- A clockwise propeller (seen from above) for a 2.4 kg four-rotor aircraft, giving 12 N at 9,800 rpm from 0.18 N m.
- It is built round an aluminium nut standing on the motor's seat, z = 0. The nut is 12 mm in diameter and 12 mm high, with two flats 10 mm apart. A groove of 10 mm diameter runs round it from z = 6.5 to 8.5.
- The motor's bell, 28 mm across, lies 1 mm below the seat.
- The neighbouring rotor axes are 335 mm away.
- The maker's presses do not fill walls under 0.8 mm.
- Outdoor use, with grass and grit; owners replace it often.
- 8,000 a year.

Owners will break these, so the propeller is one moulding in glass-filled polyamide, shot round its nut.

A diameter of 254 mm gives the 12 N with a thrust coefficient of 0.09, and leaves 81 mm between neighbouring discs. Tip speed is 130 m/s. From its own pull, a blade of even section would see 1,360 × 130²/2 = 11.5 MPa at its root, and the taper lowers that. Thrust adds more: 6 N on each blade, centred some 81 mm out from the hub, bends the root by 490 N mm. The section there, 14 mm wide and 2.9 mm thick, has a modulus of about 10 mm³, so it sees 49 MPa. Together that is about 60 MPa, against some 100 MPa for the moist material.

The blade angle falls from 21° at 28 mm radius to 7° at the tip, because the outer blade moves faster. The chord is widest, 30.4 mm, at 34 mm radius. Thickness runs from 3 mm at the root to 1.1 mm at the tip.

A true aerofoil ends too thin to fill. This one keeps about 0.8 mm up to a 0.7 mm bevel, which closes to a 0.4 mm trailing edge.

The hub, 16 mm across and 7.5 mm high, fills the nut's groove and grips its flats, so thrust and torque pass by shape.

The part in CadQuery (millimetres):

```python
"""Propeller CW."""

import math
import cadquery as cq

PROP_D, HUB_D, HUB_H, HUB_TOP_D = 254, 16, 7.5, 15
NUT_D = 12
NUT_H = 12
NUT_FLATS = 10
NUT_GROOVE_D, NUT_GROOVE_Z, NUT_GROOVE_W = 10, 6.5, 2  # with the flats, it keys the hub
BLADE = (  # radius; leading edge y, drop; trailing edge y, drop; thickness
    (5, 5.2, 2.4, -6.2, 4.8, 3), (11, 6.8, 1.9, -9.8, 6.8, 2.9), (17, 8.4, 1.5, -13.2, 8.9, 2.8), (23, 9.7, 1.2, -16.3, 10.8, 2.7), (28, 10.4, 1.1, -17.9, 11.8, 2.6),
    (34, 10.7, 1.1, -17.8, 11.7, 2.4), (44, 10.3, 1.2, -16.5, 10.6, 2.2), (60, 9.3, 1.4, -14.3, 8.8, 2), (78, 8.2, 1.6, -11.8, 6.9, 1.8), (95, 7.2, 1.8, -9.4, 5.3, 1.6),
    (108, 6.4, 2, -7.6, 4.4, 1.4), (116, 5.8, 2.1, -6.5, 4, 1.3), (121, 5.1, 2.2, -5.8, 3.7, 1.2), (124.5, 3.8, 2.4, -5.3, 3.6, 1.2), (PROP_D / 2, 1.5, 2.7, -5, 3.5, 1.1))
BLADE_RADII = (5, 11, 17, 23, 28, 34, 39, 44, *range(52, 117, 8), 121, 124.5, PROP_D / 2)
BLADE_CAMBER = 0.04  # as a share of the chord
BLADE_LAND, BLADE_BEVEL, BLADE_TRAIL = 0.8, 0.7, 0.4  # the blade stays thick enough to fill up to a short bevel that ends in its trailing edge
AEROFOIL = ((0, 0), (0.02, 0.39), (0.1, 0.78), (0.3, 1), (0.65, 0.69))  # NACA four-digit: share of the chord, share of the thickness


def between(rows, x):
    """The values of a table of rows (x, ...) at x."""
    a, b = next(((a, b) for a, b in zip(rows, rows[1:]) if x <= b[0]), rows[-2:])
    return [u + (v - u) * (x - a[0]) / (b[0] - a[0]) for u, v in zip(a[1:], b[1:])]


def turned(points):
    """A solid of revolution from (radius, height) points."""
    return cq.Workplane("XZ").polyline(points).close().revolve(360, (0, 0), (0, 1))


def blade_section(radius, hand):
    """Points of the back and of the face, from leading to trailing edge. hand: 1 anticlockwise, -1 clockwise."""
    lead_y, lead_drop, trail_y, trail_drop, thick = between(BLADE, radius)
    camber = BLADE_CAMBER * (lead_y - trail_y) * min(radius / 30, 1)
    body = [(t, thick * full + BLADE_LAND * t * (1 - full)) for t, full in AEROFOIL]
    back, face = [], []
    for t, height in (*body, (1 - BLADE_BEVEL / (lead_y - trail_y), BLADE_LAND), (1, BLADE_TRAIL)):
        y = hand * (lead_y + (trail_y - lead_y) * t)
        z = NUT_H - lead_drop - (trail_drop - lead_drop) * t + camber * 4 * t * (1 - t)
        back.append(cq.Vector(radius, y, z + height / 2))
        face.append(cq.Vector(radius, y, z - height / 2))
    return back, face


def aerofoil(back, face):
    """One curve from the lower bevel round the nose to the upper one, closed by both bevels and the trailing edge."""
    run = [math.sqrt((p.y - back[0].y) / (back[-2].y - back[0].y)) for p in back[:-1]]
    skin = cq.Edge.makeSpline([*face[-2:0:-1], *back[:-1]], parameters=[*(1 - u for u in run[:0:-1]), *(1 + u for u in run)])
    tail = [back[-2], back[-1], face[-1], face[-2]]
    return cq.Wire.assembleEdges([skin, *(cq.Edge.makeLine(a, b) for a, b in zip(tail, tail[1:]))])


def nut_blank():
    r, groove = NUT_D / 2, NUT_GROOVE_Z + NUT_GROOVE_W
    return turned(
        [(0, 0), (r - 0.4, 0), (r, 0.4), (r, NUT_GROOVE_Z), (NUT_GROOVE_D / 2, NUT_GROOVE_Z), (NUT_GROOVE_D / 2, groove), (r, groove), (r, NUT_H), (0, NUT_H)]
    ).intersect(cq.Workplane().box(2 * NUT_D, NUT_FLATS, 3 * NUT_H))


hand = -1

sections = [aerofoil(*blade_section(radius, hand)) for radius in BLADE_RADII]
r, low, mid = HUB_D / 2, NUT_H - HUB_H, NUT_H - HUB_H / 2
blade = cq.Workplane(obj=cq.Solid.makeLoft(sections))
hub = turned([(0, low), (r - 1.2, low), (r - 0.1, low + 1), (r, mid), (r - 0.1, NUT_H - 0.5), (HUB_TOP_D / 2, NUT_H), (0, NUT_H)])

result = (
    blade
    .union(blade.rotate((0, 0, 0), (0, 0, 1), 180))
    .union(hub)
    .cut(nut_blank())
)
```
